- Insulating shell of a sealed three-pole panel connector, 690 V, 35 A. Outdoors, −40 to +60 °C, flame class V-0.
- Datum: mating face and axis; y runs back, z up (mm).
- Wall: 1–4 thick, inner face y 31; hole 25.2–25.5, flat at z 11.3.
- Nut: M25 × 1.5, bore 23.4, fitted from the front, 800 N.
- O-ring 24.5 × 2 seals against the wall.
- Pins at x ±3.9, z −4.3 and x 0, z 1.7: shank 3, tip 18.5 ahead of a 4.8 collar that stops at y 23.5 (earth 21.5). No finger contact.
- Pin retainer: barriers reach y 17.55 within radius 8.5, the lower one to z −9.3. Its cap meets the body at y 36.5, inner radius 13.1, with side windows from y 43 at z −7.8 to −2.9 and 0.6 to 4.1. Pull 80 N.
- Plug: sleeve 1.5 thick, 0.5 clear; hooks 0.7 deep; seal section 2.6 × 1.6.
- 100,000 a year.

One moulding in V-0 polycarbonate insulates the pins and flexes where it must snap.

The nose is a D, 21.4 mm wide, so the plug can't enter upside down. Its 5.7 mm bores keep a fingertip off pins that stand 3 to 5 mm deep. Behind them, bosses stop the collars.

The latch is a tongue rooted at the thread. Its crossbar lies within a 22.8 mm circle, so the nut passes, and 2.9 mm above the nose, so the sleeve fits beneath.

A flat on the thread, 10.9 mm off centre, keys the hole. The flange lands hard on the wall, and its 1.55 mm groove squeezes the O-ring by 22% whatever the torque. A 1 mm radius eases the groove's root, where the flange bends.

Four arms behind the flange taper from 1.9 to 1.2 mm to spread their strain, and carry 0.5 mm barbs for the windows. Bores and hollow have 0.6° of draft.

The model, in CadQuery:

```python
"""Body."""

import cadquery as cq

DRAFT = 0.6
PLAY = 0.1
SIDE_PLAY, END_PLAY = 0.2, 0.25  # between two mouldings, each within 0.1
EDGE = 0.3
NOSE_R, NOSE_TOP, NOSE_CORNER, NOSE_L = 10.7, 6.1, 4, 17
POLE_X, POLE_Z, EARTH_Z = 3.9, -4.3, 1.7
POLES = {"L": (-POLE_X, POLE_Z), "N": (POLE_X, POLE_Z), "PE": (0, EARTH_Z)}
BORE_D, BORE_L = 5.7, 16  # depth
KEYWAY_L = 11
CHANNEL_X, CHANNEL_W, CHANNEL_FLOOR, CHANNEL_R = 4.3, 4.8, 4.4, 1.2
KEY_ANGLE, KEY_W, KEY_FLOOR, KEY_R = 17, 4, 8.3, 1.5
NOTCH_W, NOTCH_FLOOR, NOTCH_R = 2.7, 9, 0.4
GROOVE_Y, GROOVE_W, GROOVE_DEPTH = 12, 3.5, 0.7  # depth
THREAD_D = 25
THREAD_Y = 18
THREAD_FLAT = 10.9
FLAT_ROOT_R = 0.4
COLLAR_R, COLLAR_FLAT = 11.3, 9.7
FLANGE_Y, FLANGE_RIM, FLANGE_D, FLANGE_AF = 31, 2.2, 35.5, 32
FLANGE_T, FLANGE_BACK_D = 5.5, 29.5
GLAND_D, GLAND_DEPTH, GLAND_ROOT_R = 30, 1.55, 1  # the flange lands on the wall, so its groove sets the O-ring's squeeze
BACK_Y = FLANGE_Y + FLANGE_T
LATCH_Y, LATCH_Z = 3.5, 9
LATCH_TIP_W, LATCH_TIP_T, LATCH_ROOT_W, LATCH_ROOT_T, LATCH_FILLET = 3.8, 1.3, 6.4, 1.5, 0.8
BAR_W, BAR_L, BAR_H, BAR_FRONT, BAR_RAMP = 8.2, 2.5, 1.6, 0.8, 1.5
CATCH_Y = LATCH_Y + BAR_L
ROOM_R, ROOM_TOP, ROOM_CORNER, FLOOR_Y = 8.7, 7.7, 2, 17.3
SHOULDER_Y, SHOULDER_Z, SLOT_FLOOR = 19, 3.6, 9.5
BOSS_D, GUIDE_D, GUIDE_MOUTH_D, SEAT_Y = 5.3, 3.2, 4, 23.5
LOBE_X, LOBE_Z, LOBE_D, LOBE_Y = 6.3, 1.1, 3.6, 2
EARTH_LEAD = 2  # the three pins are alike; earth makes first because its seat lies further forward
SEATS = {"L": SEAT_Y, "N": SEAT_Y, "PE": SEAT_Y - EARTH_LEAD}
OUTWARD = {"L": 210, "N": -30, "PE": 90}  # degrees; the open side of each pole, away from the barriers
CAP_R = 14.4
CAP_WALL = 1.3
END_Y = 48
WINDOW_Y = 43
ARMS = [(-7.5, -3.6), (1, 3.8)]  # the lower pair rises as it bends inward, and has more room above
ARM_T, ARM_TIP_T, ARM_ROOT_R, BARB, BARB_L = 1.9, 1.2, 0.5, 0.5, 2.8
BARRIER_T = 1.1


def station(y):
    """The cross-section plane at y; it faces the mating end."""
    return cq.Workplane("XZ", origin=(0, y, 0))


def d_shape(r, top, corner, inset=0):
    """A circle with a flat top and rounded shoulders."""
    outline = (
        cq.Sketch()
        .circle(r - inset)
        .push([(0, top - inset + r)])
        .rect(2 * r, 2 * r, mode="s")
        .reset()
    )
    if corner:
        outline = outline.vertices(">Y").fillet(corner - inset).reset()
    return outline


def rounded_rect(width, height, corner):
    """A rectangle with rounded corners."""
    return cq.Sketch().rect(width, height).vertices().fillet(corner).reset()


def socket_bores():
    """The three bores that take the plug's sockets."""
    return station(0).pushPoints(list(POLES.values())).circle(BORE_D / 2).extrude(-BORE_L, taper=DRAFT)


def contact_room():
    """The hollow of the body, with a guide boss for each pin"""
    room = (
        station(FLOOR_Y)
        .placeSketch(d_shape(ROOM_R, ROOM_TOP, ROOM_CORNER))
        .extrude(FLOOR_Y - BACK_Y, taper=-DRAFT)
        .faces("<Y").edges().fillet(EDGE)
    )
    # A slot for the barrier between line and neutral
    room = room.union(
        station(FLOOR_Y)
        .center(0, -SLOT_FLOOR / 2)
        .placeSketch(rounded_rect(BARRIER_T + 2 * SIDE_PLAY, SLOT_FLOOR, EDGE))
        .extrude(FLOOR_Y - BACK_Y, taper=-DRAFT)
    )
    # The wall behind the shoulder
    room = room.cut(
        station(SHOULDER_Y)
        .center(0, SHOULDER_Z + ROOM_TOP / 2)
        .rect(THREAD_D, ROOM_TOP)
        .extrude(SHOULDER_Y - FLOOR_Y, taper=-DRAFT)
    )
    # Coring keeps the walls of the nose even
    room = room.union(
        station(FLOOR_Y)
        .pushPoints([(-LOBE_X, LOBE_Z), (LOBE_X, LOBE_Z)])
        .circle(LOBE_D / 2)
        .extrude(FLOOR_Y - LOBE_Y, taper=DRAFT)
    )
    # The bosses stop the pins' collars and lengthen the creepage paths; each guide has a lead-in
    for net, seat in SEATS.items():
        boss = (
            station(seat)
            .center(*POLES[net])
            .transformed(rotate=(0, 0, OUTWARD[net]))
            .center(BOSS_D / 2, 0)
            .slot2D(2 * BOSS_D, BOSS_D)
            .extrude(seat - FLOOR_Y, taper=-DRAFT)
        )
        guide = station(BORE_L).center(*POLES[net]).circle(GUIDE_D / 2).extrude(BORE_L - seat, taper=-DRAFT)
        mouth = station(seat).center(*POLES[net]).circle(GUIDE_MOUTH_D / 2).extrude(GUIDE_MOUTH_D - GUIDE_D, taper=30)
        room = room.cut(boss).union(guide).union(mouth)
    return room


def latch():
    """A tapered tongue, and a crossbar with a ramp in front and a square catch behind."""
    top, root_z = LATCH_Z + BAR_H, THREAD_FLAT - LATCH_ROOT_T
    side = (
        cq.Workplane("YZ", origin=(-BAR_W, 0, 0))
        .polyline([
            (LATCH_Y, LATCH_Z), (CATCH_Y, LATCH_Z), (CATCH_Y + BAR_L, top - LATCH_TIP_T), (NOSE_L, root_z),
            (NOSE_L, SHOULDER_Z), (SHOULDER_Y, SHOULDER_Z), (SHOULDER_Y, THREAD_FLAT), (NOSE_L, THREAD_FLAT),
            (LATCH_Y + BAR_RAMP, top), (LATCH_Y, LATCH_Z + BAR_FRONT),
        ])
        .close()
        .extrude(2 * BAR_W)
        .edges(cq.selectors.NearestToPointSelector((0, NOSE_L, root_z)))
        .fillet(LATCH_FILLET)
    )
    half = [
        (BAR_W / 2, LATCH_Y), (BAR_W / 2, CATCH_Y), (LATCH_TIP_W / 2, CATCH_Y),
        (LATCH_ROOT_W / 2, NOSE_L), (LATCH_ROOT_W / 2, SHOULDER_Y),
    ]
    plan = (
        cq.Workplane("XY")
        .polyline(half + [(-x, y) for x, y in reversed(half)])
        .close()
        .extrude(THREAD_D)
        .edges("|Z")
        .edges(cq.selectors.BoxSelector((-LATCH_TIP_W, CATCH_Y - 1, 0), (LATCH_TIP_W, CATCH_Y + 1, THREAD_D)))
        .fillet(LATCH_FILLET)
    )
    return side.intersect(plan)


def flange():
    """A disc with a coned back, two spanner flats and a groove for the O-ring."""
    disc = (
        cq.Workplane("XY")
        .polyline([
            (0, FLANGE_Y), (FLANGE_D / 2, FLANGE_Y), (FLANGE_D / 2, FLANGE_Y + FLANGE_RIM),
            (FLANGE_BACK_D / 2, BACK_Y), (0, BACK_Y),
        ])
        .close()
        .revolve(360, (0, 0, 0), (0, 1, 0))
    )
    gland = (
        station(FLANGE_Y)
        .circle(GLAND_D / 2)
        .circle(THREAD_D / 2)
        .extrude(-GLAND_DEPTH)
        .faces(">Y").edges(cq.selectors.RadiusNthSelector(0)).fillet(GLAND_ROOT_R)
        .faces(">Y").edges(cq.selectors.RadiusNthSelector(-1)).fillet(EDGE)
    )
    flats = station(FLANGE_Y).rect(FLANGE_AF, 2 * FLANGE_D).extrude(-FLANGE_T, taper=DRAFT)
    return disc.cut(gland).intersect(flats)


def snap_arms():
    """Four tapered, barbed arms behind the flange that catch in the retainer's windows"""
    r, catch = CAP_R - CAP_WALL, WINDOW_Y + END_PLAY
    middle = r - ARM_T / 2
    ring = (
        cq.Workplane("XY")
        .polyline([
            (middle - ARM_T, BACK_Y - ARM_T), (middle + ARM_T, BACK_Y - ARM_T), (middle + ARM_T, BACK_Y),
            (r, BACK_Y), (r - PLAY, catch), (r + BARB, catch), (r + BARB, catch + EDGE),
            (r - PLAY, WINDOW_Y + BARB_L), (r - PLAY - ARM_TIP_T, WINDOW_Y + BARB_L),
            (r - ARM_T, BACK_Y), (middle - ARM_T, BACK_Y),
        ])
        .close()
        .revolve(360, (0, 0, 0), (0, 1, 0))
        .edges("%CIRCLE")
        .filter(lambda e: abs(e.Center().y - BACK_Y) < 0.01 and abs(e.radius() - middle) < 0.75 * ARM_T)
        .fillet(ARM_ROOT_R)
    )
    bands = station(BACK_Y)
    for low, high in ARMS:
        bands = bands.moveTo(0, (low + high) / 2).rect(FLANGE_D, high - low)
    return ring.intersect(bands.extrude(BACK_Y - END_Y))


# Nose, with the groove for its seal
nose = d_shape(NOSE_R, NOSE_TOP, NOSE_CORNER)
body = (
    station(GROOVE_Y)
    .placeSketch(nose)
    .extrude(GROOVE_Y, taper=DRAFT)
    .faces("<Y").edges().fillet(EDGE)
)
body = body.union(
    station(GROOVE_Y).placeSketch(d_shape(NOSE_R, NOSE_TOP, NOSE_CORNER, GROOVE_DEPTH)).extrude(-GROOVE_W)
)
body = body.union(station(NOSE_L).placeSketch(nose).extrude(NOSE_L - GROOVE_Y - GROOVE_W))

# Two channels and three key notches
keyways = [(0, side * CHANNEL_X, CHANNEL_FLOOR, CHANNEL_W, CHANNEL_R) for side in (-1, 1)]
keyways += [(side * (90 + KEY_ANGLE), 0, KEY_FLOOR, KEY_W, KEY_R) for side in (-1, 1)]
keyways += [(180, 0, NOTCH_FLOOR, NOTCH_W, NOTCH_R)]
for angle, x, floor, width, corner in keyways:
    body = body.cut(
        station(0)
        .transformed(rotate=(0, 0, angle))
        .center(x, floor + 5 / 2)
        .placeSketch(rounded_rect(width, 5, corner))
        .extrude(-KEYWAY_L, taper=DRAFT)
    )

# Collar, thread and neck; the flat keys the body in a D-shaped hole; the thread is drawn plain
body = body.union(station(NOSE_L).placeSketch(d_shape(COLLAR_R, COLLAR_FLAT, 0)).extrude(NOSE_L - THREAD_Y))
body = body.union(
    cq.Workplane("XY")
    .polyline([
        (0, THREAD_Y), (COLLAR_R, THREAD_Y), (THREAD_D / 2, THREAD_Y + 1), (THREAD_D / 2, FLANGE_Y), (0, FLANGE_Y),
    ])
    .close()
    .revolve(360, (0, 0, 0), (0, 1, 0))
)
body = body.cut(
    cq.Workplane("YZ", origin=(-THREAD_D / 2, 0, 0))
    .center(FLANGE_Y / 2, THREAD_FLAT + THREAD_D / 2)
    .placeSketch(rounded_rect(FLANGE_Y, THREAD_D, FLAT_ROOT_R))
    .extrude(THREAD_D)
)
body = body.union(flange()).union(latch()).union(snap_arms())
body = body.cut(socket_bores()).cut(contact_room())

result = body
```
